- Sits in a stepped bore round a turning pinion shaft. It gives the ball bearing's outer ring a seat and keeps a needle bearing's cup from creeping out of its bore.
- z = 0 is the step in the bore, with z toward the ball bearing. Bore: 35 mm above the step, 30 mm below it, narrowing to 28 mm from z = -23 down.
- The ball bearing, 35 mm outside, must rest at z = 2.1.
- The needle cup, 28 mm outside, ends at z = -24.
- Shaft: 20 mm, growing to 22 mm below z = -22. A 21 mm ring turns with it at z = 1.6 to 2.1.
- Up to about 500 rpm, in oil. Clamping the bearing can press with 7 kN.
- 2,000 a year.

One flanged sleeve does both jobs. Its flange lies on the step and is 2.1 mm thick, which puts the bearing where it belongs. The sleeve reaches down to z = -23.8 and stops 0.2 mm short of the needle cup: close enough to hold it, but never pressing on its thin shell.

The sleeve is 27.8 mm outside, so its end enters the mouth of the 28 mm bore. The flange, at 34.8 mm, drops into the 35 mm bore without fitting tightly, since the bearing does the centring. A 23 mm bore clears the thickest part of the shaft by 0.5 mm all round and leaves a wall of 2.4 mm.

Inside its chamfer the flange bears on about 190 mm² of the step, so 7 kN gives 37 MPa. That is light work for C45, and nothing rubs, so it isn't hardened. It is turned from bar, with 0.5 mm lead-ins on its corners, and oiled.

The model, in FreeCAD:

```python
"""Pinion spacer. Here the step in the bore lies at z = 94, not 0; z points toward the ball bearing."""

import FreeCAD as App
import Part
from FreeCAD import Vector

LEAD_IN = 0.5

# a turned piece: (diameter, z) along each side
outside = [
    (27.8 - 2 * LEAD_IN, 70.2),
    (27.8, 70.2 + LEAD_IN),
    (27.8, 94),
    (34.8 - 2 * LEAD_IN, 94),
    (34.8, 94 + LEAD_IN),
    (34.8, 96.1 - LEAD_IN),
    (34.8 - 2 * LEAD_IN, 96.1),
]
inside = [
    (23 + 2 * LEAD_IN, 70.2),
    (23, 70.2 + LEAD_IN),
    (23, 96.1 - LEAD_IN),
    (23 + 2 * LEAD_IN, 96.1),
]

points = [Vector(d / 2, 0, z) for d, z in outside + inside[::-1]]
section = Part.Face(Part.makePolygon(points + points[:1]))

result = section.revolve(Vector(0, 0, 0), Vector(0, 0, 1), 360)
Part.show(result)
```
